Design the hand lever of a 1 ton arbor press. It slides through a 16 mm cross hole in a 32 mm shaft whose axis is 247 mm above the bench, and an M6 screw clamps it anywhere along its length. Centred, for quick light work, it must swing clear of the bench. Drawn right out, past the bench's end, it must turn the shaft with 123 N m, or about 153 N m with friction, for a pull of 600 N at most. A soft cap, 30 mm long, goes on each end, adds 2.5 mm to its length and stops it against the shaft. The caps have inner ridges, 2.6 mm wide and 14.3 mm in bore, 8 and 17 mm from the lever's end. Hands are oily and often damp. Yearly quantity: 1,500.

At 350 mm long, the lever puts the middle of its cap 294 mm from the shaft's axis when drawn out, so 153 N m takes about 520 N. Centred, it sweeps 178 mm and clears the bench by 69 mm.

A 600 N pull bends it with about 167 N m where it leaves the shaft. On 15.875 mm bright bar that is 425 MPa, which would bend mild steel for good. The bar is therefore 42CrMo4, bought quenched and tempered, and it slides in the 16 mm hole without machining along its length.

It is sawn to length, chamfered 1 mm and turned with two grooves at each end, 3 mm wide and 14.3 mm in diameter, for the caps' ridges. With the lever drawn out, the inner grooves lie on the unloaded side. Plating protects it from damp hands.

The model, in OpenSCAD:

```openscad
// Lever.

$fn = 96;

LEVER_D = 15.875;
LEVER_L = 350;
LEVER_EDGE = 1;
CAP_WALL = 2.5;
// grooves that hold the caps, from each end of the lever
RING_D = 14.3;
RING_W = 3;
RINGS = [8, 17];

module lever_profile() {
    r = LEVER_D / 2;
    h = LEVER_L / 2;
    polygon([
        [0, -h],
        [r - LEVER_EDGE, -h],
        [r, -h + LEVER_EDGE],
        [r, h - LEVER_EDGE],
        [r - LEVER_EDGE, h],
        [0, h]
    ]);
}

module lever() {
    rotate_extrude()
        difference() {
            lever_profile();
            for (z = RINGS, s = [1, -1])
                translate([RING_D / 2, s * (LEVER_L / 2 - z) - RING_W / 2])
                    square([CAP_WALL, RING_W]);
        }
}

lever();
```
